Seal needed between a terminal box and its flat steel lid, on a motor in a workshop with oil mist, dust and splashes. The lid is opened whenever a cable is changed, so the seal has to stay usable.

The box has a stepped seat 1.6 mm deep round its opening. Measured from the centre of the opening, the opening is 98 x 83 mm with 5 mm corners, and the seat's outer wall is 105.4 x 90.4 mm. Two notches 9.6 mm wide lead outward through each long side, centred 18 mm to one side and 22 mm to the other; the lid's edges lie 53 mm from the centre there. Four M5 screws outside the seat pull the lid down onto the metal rim. 3,000 boxes a year.

The lid stops on metal, so the seat's depth fixes the squeeze and the screws cannot crush the rubber. A sheet 2 mm thick in a 1.6 mm seat is pressed by 20%, enough to seal a flat lid.

NBR stands oil mist and recovers after opening. The part is flat, so a steel-rule die cuts it from sheet in one piece, without a mould and without a joint in the ring.

The band is 3.4 mm wide and follows the opening. It leaves 0.3 mm to the seat's outer wall, where the squeezed rubber can spread. Four tabs, each 9 mm wide, fill the notches and end flush with the lid's edges. They locate the ring lengthwise, and show from outside that it is in place.

CAD program (CadQuery, mm):

```python
"""Lid gasket. The origin is midway between the tabs; the centre of the opening lies at x = -2."""

import cadquery as cq

LID_W = 106
ROOM_L = 98
ROOM_W = 83
ROOM_R = 5
ROOM_MID = -2
GASKET_T = 2
GASKET_W = 3.4
TAB_W, TAB_PITCH = 9, 40
TABS = [(i * TAB_PITCH / 2, 0) for i in (-1, 1)]

tabs = (
    cq.Workplane("XY")
    .pushPoints(TABS)
    .rect(TAB_W, LID_W)
    .extrude(GASKET_T)
    .edges("|Z")
    .fillet(0.5)
)
outer = (
    cq.Workplane("XY", origin=(ROOM_MID, 0, 0))
    .rect(ROOM_L + 2 * GASKET_W, ROOM_W + 2 * GASKET_W)
    .extrude(GASKET_T)
    .edges("|Z")
    .fillet(ROOM_R + GASKET_W)
)
opening = (
    cq.Workplane("XY", origin=(ROOM_MID, 0, 0))
    .rect(ROOM_L, ROOM_W)
    .extrude(GASKET_T)
    .edges("|Z")
    .fillet(ROOM_R)
)

result = outer.union(tabs).cut(opening)
```
